The frame holds a toy rover's solar cell between two arms. Datum: the tilt axis is y, z is up, 0 is midway between the arms.

Each arm has a 4.0 mm through bore on the axis, from 29.1 to 34.7 mm out. The left bore has a bow-tie recess round it, 6.6 across, reaching 30.7 out; its flanks lie at 45 degrees and pass 0.8 from the axis. Use it to stop the tilt at 45 degrees each way. The frame goes into the right arm first and must stay in it when pushed sideways.

The cell is 52 × 27 × 2.5, on two foam strips 44 × 6 × 2. Two 0.7 mm leads leave its back at x ±1.5. They come with a motor, 8 × 16, already soldered on, and they mustn't pull on the solder.

Expect 10 N on the frame's edge against the stop, and fingers on the cell. Sunny, dry use. 50,000 a year.

A tray suits fingers better than an open frame: the cell lies on foam on a 1.5 mm floor, with its face 1 mm below the rim. The tray is one ABS moulding, 58 × 34.8 × 7 mm, parted through its pivots. Flutes from below core the thick long bars.

The left pivot is a solid 3.8 mm peg with a flat key, 6.2 × 1.6 and 1.5 high, that swings in the bow-tie. With 10 N at the edge, 17.4 mm out, the key's two faces take about 36 N each on 1.6 mm², or 23 MPa. The right pivot is a split pin: it springs in its bore, and its barbs catch outside the arm, so that arm holds the frame both ways.

The motor passes through a 10 mm square window in the floor before the cell goes in. A rib next to it has two vees, which wedge the leads under the cell and keep any pull off the solder.

The model, in CadQuery:

```python
"""Panel frame. A tray: the cell is stuck on its floor, which takes a finger's push."""

import math
import cadquery as cq

THIN = 1.2
DRAFT = 1
LEAD_IN = 0.3
SLIP, PLAY = 0.06, 0.2  # on diameter: the split pin and the solid peg in their bores
BITE = 0.1
SNAP_BARB = 0.3
SNAP_ROOT = 1.4
SNAP_NECK = 0.95
SNAP_PLAY = 0.2
LEAD_GRIP = 0.6
PIVOT_D = 4
PIVOT_FACE = 34.7
TILT_KEY = (3.1, 0.8, 1.5)  # the stop's half sizes and height
FRAME_X, FRAME_Y, FRAME_TOP, FRAME_BOTTOM, CELL_SUNK = 17.4, 29, 4, -3, 1
CELL_X, CELL_Y, CELL_T = 13.5, 26, 2.5
FOAM_T = 2
CELL_Z = FRAME_TOP - CELL_SUNK - CELL_T
TRAY_FLOOR, PAD_X, GRIP_Y = CELL_Z - FOAM_T, 1.5, 6


def side(out):
    """So far out on the left, facing outward: x to the right, z up."""
    return cq.Workplane("XZ", origin=(0, -out, 0))


def prism(z, u, v, r, height, at=(0, 0)):
    """A rounded rectangle of half sizes u and v drawn out from level z (downward if negative), narrowing by the draft."""
    sketch = cq.Sketch().rect(2 * u, 2 * v).vertices().fillet(r)
    return cq.Workplane("XY", origin=(*at, z)).placeSketch(sketch).extrude(height, taper=DRAFT)


def revolved(profile):
    """A profile of (radius, height) revolved about z."""
    return cq.Workplane("XZ").polyline(profile).close().revolve(360, (0, 0), (0, 1))


def split_pin(grip, head, d, gap, root=SNAP_ROOT):
    """Two long, tapered legs lean apart and spring against their bore. Each has the bore's own curve, so that its barb passes when it has bent by the barb's height."""
    r, sunk = (d - SLIP) / 2, 0.1
    lean = cq.Vector(BITE + SLIP / 2, 0, grip + sunk)
    leg = [
        (0, -1),
        (d, -1),
        (d, grip + head),
        (gap / 2, grip + head),
        (gap / 2, grip + 0.5),
        (r + lean.x - SNAP_NECK, grip - 0.5),
        (r - root, -sunk / 2),
        (0, -sunk / 2),
    ]
    trim = (
        side(-d)
        .polyline(leg)
        .close()
        .extrude(2 * d)
        .edges("|Y")
        .edges(cq.selectors.NearestToPointSelector((r - root, 0, -sunk / 2)))
        .fillet(0.5)
    )
    circle = cq.Wire.makeCircle(r, cq.Vector(0, 0, -sunk), cq.Vector(0, 0, 1))
    shaft = cq.Workplane(obj=cq.Solid.extrudeLinear(circle, [], lean))
    foot = revolved([(0, 0), (r + 0.35, 0), (r - 0.15, 0.5), (0, 0.5)]).translate((0, 0, -sunk))
    barb = (
        revolved([(0, 0), (r, 0), (r, head / 6), (r - head / 3, head), (0, head)])
        .faces(">Z")
        .edges()
        .fillet(head / 3)
        .translate((SNAP_BARB + SLIP / 2, 0, grip))
    )
    half = shaft.union(foot).union(barb).intersect(trim)
    return half.union(half.mirror("YZ"))


def tray_room():
    return prism(FRAME_TOP, CELL_X + PLAY + 0.1, CELL_Y + PLAY + 0.1, 0.6, TRAY_FLOOR - FRAME_TOP)


def tray_flutes():
    """Core the frame's long bars from below."""
    middle = (FRAME_X + CELL_X + PLAY) / 2
    return [prism(FRAME_BOTTOM, 0.65, CELL_Y, 0.4, 5, (way * middle, 0)) for way in (-1, 1)]


reach, half, height = TILT_KEY
frame = prism(0, FRAME_X, FRAME_Y, 1.5, FRAME_TOP).faces(">Z").edges().fillet(0.6)
frame = frame.union(prism(0, FRAME_X, FRAME_Y, 1.5, FRAME_BOTTOM))

peg = side(FRAME_Y - 0.5).circle((PIVOT_D - PLAY) / 2).extrude(5.5).faces("<Y").edges().chamfer(LEAD_IN)
frame = frame.union(peg)

flat = math.sqrt(reach**2 - half**2)
stop = (
    side(FRAME_Y - 0.5)
    .moveTo(-flat, -half)
    .lineTo(flat, -half)
    .threePointArc((reach, 0), (flat, half))
    .lineTo(-flat, half)
    .threePointArc((-reach, 0), (-flat, -half))
    .close()
    .extrude(height + 0.5)
)
frame = frame.union(stop)

pin = split_pin(PIVOT_FACE + SNAP_PLAY - FRAME_Y, 1.8, PIVOT_D, 1.6)  # its barbs catch outside the right arm
frame = frame.union(pin.rotate((0, 0, 0), (1, 0, 0), -90).translate((0, FRAME_Y - 0.05, 0)))

for room in (tray_room(), *tray_flutes()):
    frame = frame.cut(room)

# the motor passes through on its leads
frame = frame.cut(prism(TRAY_FLOOR, 5, 5, 1, FRAME_BOTTOM - TRAY_FLOOR, (0, GRIP_Y + 8)))

# each lead is wedged in a vee of this rib, under the cell
rib = cq.Workplane("XY", origin=(0, GRIP_Y, TRAY_FLOOR)).rect(8, THIN).extrude(FOAM_T - 0.3, taper=DRAFT)
frame = frame.union(rib)
for x in (-PAD_X, PAD_X):
    vee = (
        side(-GRIP_Y - 1)
        .polyline([(x - 0.15, TRAY_FLOOR), (x + 0.15, TRAY_FLOOR), (x + LEAD_GRIP, CELL_Z), (x - LEAD_GRIP, CELL_Z)])
        .close()
        .extrude(2)
    )
    frame = frame.cut(vee)

result = frame
```
